- Covers a sprayer's petrol engine; one person lifts it off for service.
- Datum: mounting plate's top z = 0, crank axis x = 0; y = 0 lies 6 mm behind the plate's rear edge.
- Inside: engine and air cleaner up to z = 528; exhaust guard x −297 to 242, y 436 to 700, up to z = 517.
- Cooling air enters a duct at the rear, through mesh. Its rim is 324 mm wide about x = −15, from y 30, z 226 to y 105, z 504.
- Hot air leaves the guard leftward over y 453 to 677, z 126 to 495. A 34 mm tail pipe there ends at x = −289.
- Two fixed hooks at x = −184 and 182 leave 6 mm over the plate, from y 24 to 44.
- Two M6 bolts rise at x = −302, y = 150 and 750.
- Neighbours begin at x = 290 (ends of a tank's tie rods, at z = 37) and y = 850; behind, a petrol filler begins at y = −28.
- Rain, 0 to 40 °C; 40 a year.

A shell this deep, made 40 times a year, suits rotational moulding in HDPE. At 5 mm wall it weighs about 10 kg, which one person can lift by a handle on top. The handle stands at y = 430, over the balance point. At y = 320, in the middle of the roof's slope, it would be about 110 mm too far back: the hood would hang some 20° front down and catch the exhaust guard. It is moulded shut, and the windows and underside are then routed open. That leaves an inward lip all round the foot, which stiffens the edge.

The lip also does the fastening. At the rear it is 42 mm deep and slides under the two hooks; on the left it takes two M6 rivet nuts. Beside the exhaust guard it is cut back on the left to clear the guard's foot.

On the right the lip ends 6.5 mm from the guard's other foot. A gap of 0.5 mm would close in the cold, as over the 545 mm from the bolts HDPE shrinks about 1.6 mm from 20 to 0 °C. The right wall passes the tie rods by 10 mm. A moulding 601 mm wide holds only about 1%, or 6 mm, and from 20 to 40 °C it grows another 1.7 mm, so a wall 2 mm from the rods could press on them.

The rear wall leans 15°, parallel to the duct's rim, so that a seal can close evenly. Its mesh window narrows from 384 to 330 mm. The left window, 245 × 390 mm, lets out the hot air and clears the tail pipe. The roof rises from about 600 to 666 mm, above everything inside.

The part in CadQuery (millimetres):

```python
"""Hood. Its x = 0 is the mesh's middle, 15.5 left of the brief's crank axis; y and z are the brief's.
HOOD_X and HOOD_BOLTS count x from a line 190 right of the crank axis."""

import math
import cadquery as cq

SIDES = (1, -1)
CLEAR = {3: 3.4, 4: 4.5, 5: 5.5, 6: 6.6, 8: 9, 10: 11, 12: 13.5, 16: 17.5}  # ISO 273 medium
RIVET_NUTS = {6: (9, 15), 8: (11, 17), 12: (16, 18)}  # hole and length
HOOD_X, HOOD_LEAN, HOOD_WALL, HOOD_R, HOOD_L = (-510, 91), (4.5, 1), 5, 75, 840  # the right wall keeps 10 off the tank's tie rods
HOOD_KNEE, HOOD_BROW, HOOD_CREST = 180, (112, 598), (600, 666)
HOOD_MID = -205.5  # the mesh's middle
HOOD_BOLTS, HOOD_LIP = [(-492, 150), (-492, 750)], 42  # two hooks hold the rear lip; a spanner frees it (ISO 14120)
HOOD_VENT, HOOD_BAY = (445, 690, 140, 530), (-286, 430, 715)  # hot air leaves its left side, and its lip passes the tail pipe
HOOD_PANEL, PANEL_RISE, PANEL_SLOPE = (-160, 160, -216, 104), 5, 25  # raised field round the handle
MESH_V = (55, 342)
MESH_HALF = (192, 165)
MESH_SCREWS = [(s * u, v) for s in SIDES for u, v in ((203, 75), (183, 305))]
HANDLE_Y, HANDLE_SCREWS = 430, (-100, 100)  # over the hood's balance point
LEFT, AFT = (-1, 0, 0), (0, -1, 0)


def outline(workplane, corners):
    """Draws a closed wire from corners (u, v) or (u, v, radius)."""
    points, turns = [cq.Vector(*c[:2]) for c in corners], []
    for k, p in enumerate(points):
        a, b = (points[k - 1] - p).normalized(), (points[(k + 1) % len(points)] - p).normalized()
        r, half = (corners[k][2] if len(corners[k]) > 2 else 0), a.getAngle(b) / 2
        turns.append((p + a * (r / math.tan(half)), p + (a + b).normalized() * (r / math.sin(half) - r),
                      p + b * (r / math.tan(half))) if r else (p,))
    last = turns[-1][-1]
    wire = workplane.moveTo(last.x, last.y)
    for start, *arc in turns:
        wire = wire.lineTo(start.x, start.y)
        if arc:
            wire = wire.threePointArc(*arc)
    return wire.close()


def oblong(u0, u1, v0, v1, r=0):
    return [(u0, v0, r), (u1, v0, r), (u1, v1, r), (u0, v1, r)]


def sharp_edges(part):
    """Edges whose two faces aren't tangent."""
    body = part.val()

    def sharp(edge):
        middle = edge.positionAt(0.5)
        normals = [face.normalAt(middle) for face in edge.ancestors(body, "Face").Faces()]
        return len(normals) == 2 and normals[0].dot(normals[1]) < 0.99

    return part.edges().filter(sharp)


HOOD_SLOPE = math.degrees(math.atan2(HOOD_BROW[0], HOOD_BROW[1] - HOOD_KNEE))
HOOD_RISE = math.degrees(math.atan2(HOOD_CREST[1] - HOOD_BROW[1], HOOD_CREST[0] - HOOD_BROW[0]))
MESH_SEAT = cq.Plane(cq.Location((0, 0, HOOD_KNEE), (1, 0, 0), 90 - HOOD_SLOPE))  # y up the slope, z out of it
HOOD_TOP = cq.Location((0, HANDLE_Y, HOOD_BROW[1] + (HANDLE_Y - HOOD_BROW[0]) * math.tan(math.radians(HOOD_RISE))),
                       (1, 0, 0), HOOD_RISE)
HANDLE_SEAT = cq.Plane(HOOD_TOP * cq.Location((0, 0, PANEL_RISE)))
VENT_SEAT = cq.Plane(cq.Location((HOOD_X[0] - HOOD_MID, 0, 0), (0, 1, 0), HOOD_LEAN[0])
                     * cq.Location(cq.Plane((0, 0, 0), AFT, LEFT)))  # x aft, y up the left side
VENT_WINDOW = oblong(-HOOD_VENT[1], -HOOD_VENT[0], *HOOD_VENT[2:], 30)
# The opening's right edge keeps 6.5 off the guard's foot, for the hood shrinks in the cold
HOOD_OPENING = oblong(-258, 264, HOOD_LIP, HOOD_L - 46, 45) + [(-258, HOOD_BAY[2], 10), (HOOD_BAY[0], HOOD_BAY[2], 10),
                                                               (*HOOD_BAY[:2], 10), (-258, HOOD_BAY[1], 10)]
MESH_WINDOW = [(-MESH_HALF[0], MESH_V[0], 25), (MESH_HALF[0], MESH_V[0], 25), (MESH_HALF[1], MESH_V[1], 25), (-MESH_HALF[1], MESH_V[1], 25)]


def hood_body(w=0):
    """The hood's outside, or with w the space inside a wall that thick."""
    (x0, x1), (left, right) = (x - HOOD_MID for x in HOOD_X), (800 * math.tan(math.radians(lean)) for lean in HOOD_LEAN)
    side = outline(cq.Workplane("YZ", origin=(x0, 0, 0)),
                   [(0, -100), (HOOD_L, -100), (HOOD_L, HOOD_CREST[1], 85), (*HOOD_CREST, 600), (*HOOD_BROW, 120), (0, HOOD_KNEE, 180)])
    if w:
        side = side.offset2D(-w)
    front = (
        cq.Workplane("XZ", origin=(0, -10, 0))
        .polyline([(x0 + w, 0), (x1 - w, 0), (x1 - w - right, 800), (x0 + w + left, 800)])
        .close()
        .extrude(-HOOD_L - 20)
    )
    scoop = (  # hollow in the right shoulder
        outline(cq.Workplane("XY"), [(0, -w), (75 + w, -w, 74 + w), (75 + w, 470 + w, 74 + w), (0, 470 + w)])
        .revolve(360, (0, 0, 0), (0, 1, 0))
        .rotate((0, 0, 0), (0, 0, 1), 4)
        .rotate((0, 0, 0), (1, 0, 0), 3)
        .translate((x1 + 8, 300, 625))
    )
    spread = (PANEL_RISE + 1) / math.tan(math.radians(PANEL_SLOPE)) - w * math.tan(math.radians(PANEL_SLOPE / 2))
    panel = (
        outline(cq.Workplane("XY", origin=(0, 0, -1 - w)), oblong(*HOOD_PANEL, 40))
        .offset2D(spread)
        .extrude(PANEL_RISE + 1, taper=90 - PANEL_SLOPE)
        .faces(">Z").edges().fillet(12 - w)
    )

    part = side.extrude(x1 - x0).intersect(front)
    part = part.faces("<X or >X").edges("not <Z").fillet(HOOD_R - w)
    if w:
        part = part.cut(cq.Workplane("XY").box(2000, 2000, 2 * w))
    part = part.faces("<Z").edges().fillet(10 - w).cut(scoop)
    part = sharp_edges(part).fillet(12 - w).union(panel.val().moved(HOOD_TOP))
    return sharp_edges(part).fillet(12 + w)


window = (
    outline(cq.Workplane(MESH_SEAT).workplane(offset=-HOOD_WALL - 2), MESH_WINDOW)
    .pushPoints(MESH_SCREWS)
    .circle(CLEAR[5] / 2)
    .extrude(HOOD_WALL + 4)
)
grip = (
    cq.Workplane(HANDLE_SEAT)
    .workplane(offset=-HOOD_WALL - 2)
    .pushPoints([(x, 0) for x in HANDLE_SCREWS])
    .circle(CLEAR[6] / 2)
    .extrude(HOOD_WALL + 4)
)
vent = outline(cq.Workplane(VENT_SEAT).workplane(offset=-HOOD_WALL - 2), VENT_WINDOW).extrude(HOOD_WALL + 4)
opening = outline(cq.Workplane("XY"), HOOD_OPENING).extrude(HOOD_WALL + 1)
bolts = (
    cq.Workplane("XY")
    .pushPoints([(x - HOOD_MID, y) for x, y in HOOD_BOLTS])
    .circle(RIVET_NUTS[6][0] / 2)
    .extrude(HOOD_WALL + 0.5)
)

result = (
    hood_body()
    .cut(hood_body(HOOD_WALL))
    .cut(opening)
    .cut(bolts)
    .cut(window)
    .cut(grip)
    .cut(vent)
)
```
